Design the jaw that grips a sprue and carries its sensing parts; 1,200 a year. Datum: pivot, x to the tip, y outward, z up from mid-thickness.

- Pivot: 4 mm dowel, 8 mm slot.
- Piston: 56.5 N outward at x -23.5, on a flat at y 4.1. Return spring: 5.5 diameter, x 7.1, ends at y -2.5.
- Stops: heel x 13.1, tail end x -29.8.
- Gripping face: y -12.6, sprues up to x 45, must bite; 45 N at x 22.
- Feeler, 3.9 thick, in the face: turns on a 3 mm slotted pin at (16.6, -9.7), stops on a 2 mm one at (43.4, -8.6). Its back swings to y -7, its eye to -6.5; its flag passes outward beyond x 37.5. Its 2.5 mm spring ends at (32.7, -3).
- Sensor: 5.5 square, x 25 to 44, underside y -2; its lead pulls rearward.
- Sensor bracket: underside z 3, x 25.2 to 38, down to y -7; M3 screw at (28.5, -4.4).

Teeth that bite need a hard edge, so this is 42CrMo4, laser-cut and then milled. The teeth are 0.55 mm deep at 1.4 mm pitch.

A slot 4.1 mm wide takes the feeler and leaves two cheeks of 1.9 mm. Its floor is at y -6.9, and 0.7 mm deeper behind the eye. From x 35.5 it is open to the back for the flag. Only 0.85 mm of metal lies between the 3 mm pin's hole and the tooth roots, so hardening starts ahead of that pin and the web stays tough. The hole is reamed, since it sets the size of the slotted pin that the feeler turns on.

The back is ground flat at y -2 up to x 35 as the sensor's saddle. A lug 0.8 mm high behind the sensor takes the pull of the lead. The bracket sits in a recess about 1 mm deep, which runs down to y -8.5 and so leaves only 0.95 mm of the upper cheek beside the slot there. The jaw is 7.9 mm thick, with a 4.03 mm pivot hole and a 6.2 mm spring seat.

CAD program (FreeCAD, mm):

```python
"""Sensor jaw."""

import math

import FreeCAD as App
import Part
from FreeCAD import Vector

JAW_T = 7.9  # 0.1 of side play in the slot
JAW_L, HEEL_X, HEEL_R, JAW_EDGE = 47, 13.1, 1.5, 0.2
KNEE_X, TAIL_BACK, TAIL_L, TAIL_CORNER = -4, 8.8, 28, 1
TAIL_FACE, HUB_R, RAMP_ANGLE, RAMP_R = 4.1, 4.5, 45, 3  # inner side of the lever
TOE_L, TOE_R = 29.8, 0.5  # the tail's toe is the opening stop
JAW_BORE_D, LEAD_IN = 4.03, 0.3  # honed after hardening; runs on the ISO 8734 dowel
SEAT_X, SEAT_D, SEAT_FLOOR = 7.1, 6.2, -2.5  # blind seat of the return spring
TOOTH_TIP, TOOTH_DEPTH, TOOTH_PITCH, TOOTH_GAPS, FIRST_GAP_X = -12.6, 0.55, 1.4, 25, 13.6
SADDLE_Y, SADDLE_X, SADDLE_R = -2, 19.2, 10  # the back is cut down here for the sensor
SADDLE_END, STEP_R = 35, 0.5  # ground flat from the lug to here: it seats and clocks sensor and bracket
LUG_X, LUG_L, LUG_H, LUG_TOP = 24.9, 2, 0.8, 2  # behind the sensor, it takes a pull on the lead
TIP_BACK, TIP_R = -5, 2
RECESS_X0, RECESS_X1, RECESS_Y, RECESS_R, RECESS_Z = 24.2, 39.6, -8.5, 3, 3
FORK_W = 4.1
FORK_FLOOR, FORK_OPEN_X = -6.9, 35.5  # the feeler's slot, open to the back at the tip
EYE_ROOM_FLOOR, EYE_ROOM_END = -6.2, 23  # the slot is deeper behind the feeler's eye
ROOT_PIN, ROOT_PIN_D = (16.6, -9.7), 3  # reamed: the hole sizes the slotted pin that the feeler turns on
STOP_PIN, STOP_PIN_D = (43.4, -8.6), 2
SPRING_PIN_LEAD = 0.15
SPRING_PIN_HOLES = [(ROOT_PIN, ROOT_PIN_D, SPRING_PIN_LEAD), (STOP_PIN, STOP_PIN_D, SPRING_PIN_LEAD)]
SCREW_AT = (28.5, -4.4)
M3 = 3
PLUNGE_X, PLUNGE_D, PLUNGE_FLOOR = 32.7, 2.7, -3  # blind seat of the feeler spring
TO_FACE = Vector(0, -1, 0)


def outline(corners, z=0):
    """A face from corners (x, y) or (x, y, radius)."""
    points = [Vector(corner[0], corner[1], z) for corner in corners]
    path = []
    for i, corner in enumerate(corners):
        at = points[i]
        if len(corner) == 2:
            path.append([at])
            continue
        radius = corner[2]
        back = (points[i - 1] - at).normalize()
        ahead = (points[(i + 1) % len(points)] - at).normalize()
        half = back.getAngle(ahead) / 2
        setback = radius / math.tan(half)
        middle = at + (back + ahead).normalize() * (radius / math.sin(half) - radius)
        path.append([at + back * setback, middle, at + ahead * setback])
    edges = []
    for before, here in zip(path[-1:] + path[:-1], path):
        edges.append(Part.LineSegment(before[-1], here[0]).toShape())
        if len(here) == 3:
            edges.append(Part.Arc(*here).toShape())
    return Part.Face(Part.Wire(edges))


def lever_corners(heel_x=HEEL_X, tail_face=TAIL_FACE):
    """The lever's corners, anticlockwise from the knee round the tail and the hub to the heel."""
    hub_x = -HUB_R * math.tan(math.radians(RAMP_ANGLE / 2))
    ramp_x = hub_x - (tail_face + HUB_R) / math.tan(math.radians(RAMP_ANGLE))
    return [(KNEE_X, TAIL_BACK), (TAIL_CORNER - TAIL_L, TAIL_BACK), (-TAIL_L, TAIL_BACK - TAIL_CORNER),
            (-TOE_L, tail_face, TOE_R), (ramp_x, tail_face, RAMP_R), (hub_x, -HUB_R, HUB_R),
            (heel_x, -HUB_R, HEEL_R)]


def sensor_finger(stock=0, saddle=((SADDLE_END, SADDLE_Y),)):
    """From the heel round the tip to the saddle, with milling stock on heel and gripping face."""
    face = TOOTH_TIP - stock
    return [(HEEL_X - stock, face), (JAW_L, face), (JAW_L, TIP_BACK, TIP_R), (SADDLE_END, TIP_BACK, STEP_R),
            *saddle, (SADDLE_X, SADDLE_Y, SADDLE_R)]


def jaw_lever(finger, upper, pins=()):
    """A jaw's plate with its spring seat, pivot hole and further pin holes, led in on the side that lies uppermost."""
    lever = outline(lever_corners() + finger, -JAW_T / 2).extrude(Vector(0, 0, JAW_T))
    knee_edges = [e for e in lever.Edges
                  if abs(e.CenterOfMass.z) > JAW_T / 2 - 0.01
                  and any(math.hypot(v.X - KNEE_X, v.Y - TAIL_BACK) < 0.01 for v in e.Vertexes)]
    lever = lever.makeFillet(JAW_EDGE, knee_edges)
    for (x, y), d, lead in [((0, 0), JAW_BORE_D, LEAD_IN), *pins]:
        lever = lever.cut(Part.makeCylinder(d / 2, 2 * JAW_T, Vector(x, y, -JAW_T)))
        lever = lever.cut(Part.makeCone(d / 2, d / 2 + lead, lead,
                                        Vector(x, y, upper * (JAW_T / 2 - lead)), Vector(0, 0, upper)))
    lever = lever.cut(Part.makeCylinder(SEAT_D / 2, HUB_R, Vector(SEAT_X, SEAT_FLOOR, 0), TO_FACE))
    return lever.cut(Part.makeCone(SEAT_D / 2, SEAT_D / 2 + LEAD_IN, LEAD_IN,
                                   Vector(SEAT_X, LEAD_IN - HUB_R, 0), TO_FACE))


def fork_slot(x0, x1, y0, y1):
    """A round-ended cutter of the fork's width, from x0 to x1 over its ends and from y0 to y1 in depth."""
    r = FORK_W / 2
    a, b = Vector(x0 + r, y0, -r), Vector(x1 - r, y0, -r)
    c, d = Vector(x1 - r, y0, r), Vector(x0 + r, y0, r)
    curves = [Part.LineSegment(a, b), Part.Arc(b, Vector(x1, y0, 0), c),
              Part.LineSegment(c, d), Part.Arc(d, Vector(x0, y0, 0), a)]
    return Part.Face(Part.Wire([curve.toShape() for curve in curves])).extrude(Vector(0, y1 - y0, 0))


root_y = TOOTH_TIP + TOOTH_DEPTH
jaw = jaw_lever(sensor_finger(), 1, SPRING_PIN_HOLES)

# Teeth; the first gap runs out over the heel
gaps = [Part.makeBox(TOOTH_PITCH, TOOTH_DEPTH, 2 * JAW_T, Vector(FIRST_GAP_X - TOOTH_PITCH, TOOTH_TIP, -JAW_T))]
for k in range(TOOTH_GAPS):
    x = FIRST_GAP_X + k * TOOTH_PITCH
    gap = outline([(x, root_y), (x - TOOTH_DEPTH, TOOTH_TIP), (x + TOOTH_DEPTH, TOOTH_TIP)], -JAW_T)
    gaps.append(gap.extrude(Vector(0, 0, 2 * JAW_T)))
jaw = jaw.cut(gaps).removeSplitter()

# Slot for the feeler, its opening for the flag, and room for the eye
jaw = jaw.cut(Part.makeBox(JAW_L, FORK_FLOOR - TOOTH_TIP, FORK_W, Vector(HEEL_X, TOOTH_TIP, -FORK_W / 2)))
jaw = jaw.cut(fork_slot(FORK_OPEN_X, FORK_OPEN_X + JAW_L, TOOTH_TIP, 0))
jaw = jaw.cut(fork_slot(2 * HEEL_X - EYE_ROOM_END, EYE_ROOM_END, FORK_FLOOR, EYE_ROOM_FLOOR))
jaw = jaw.removeSplitter()

# Lug behind the sensor
lug = Part.makeBox(LUG_L, LUG_H, LUG_TOP + JAW_T / 2, Vector(LUG_X - LUG_L, SADDLE_Y, -JAW_T / 2))
jaw = jaw.fuse(lug).removeSplitter()

# Recess and thread for the bracket, seat of the feeler spring
recess = outline([(RECESS_X0, RECESS_Y, RECESS_R), (RECESS_X1, RECESS_Y, RECESS_R),
                  (RECESS_X1, RECESS_R), (RECESS_X0, RECESS_R)], RECESS_Z)
jaw = jaw.cut(recess.extrude(Vector(0, 0, JAW_T)))
jaw = jaw.cut(Part.makeCylinder(M3 / 2, 2 * JAW_T, Vector(*SCREW_AT, -JAW_T)))
jaw = jaw.cut(Part.makeCylinder(PLUNGE_D / 2, PLUNGE_FLOOR - FORK_FLOOR, Vector(PLUNGE_X, PLUNGE_FLOOR, 0), TO_FACE))

result = jaw.removeSplitter()
Part.show(result)
```
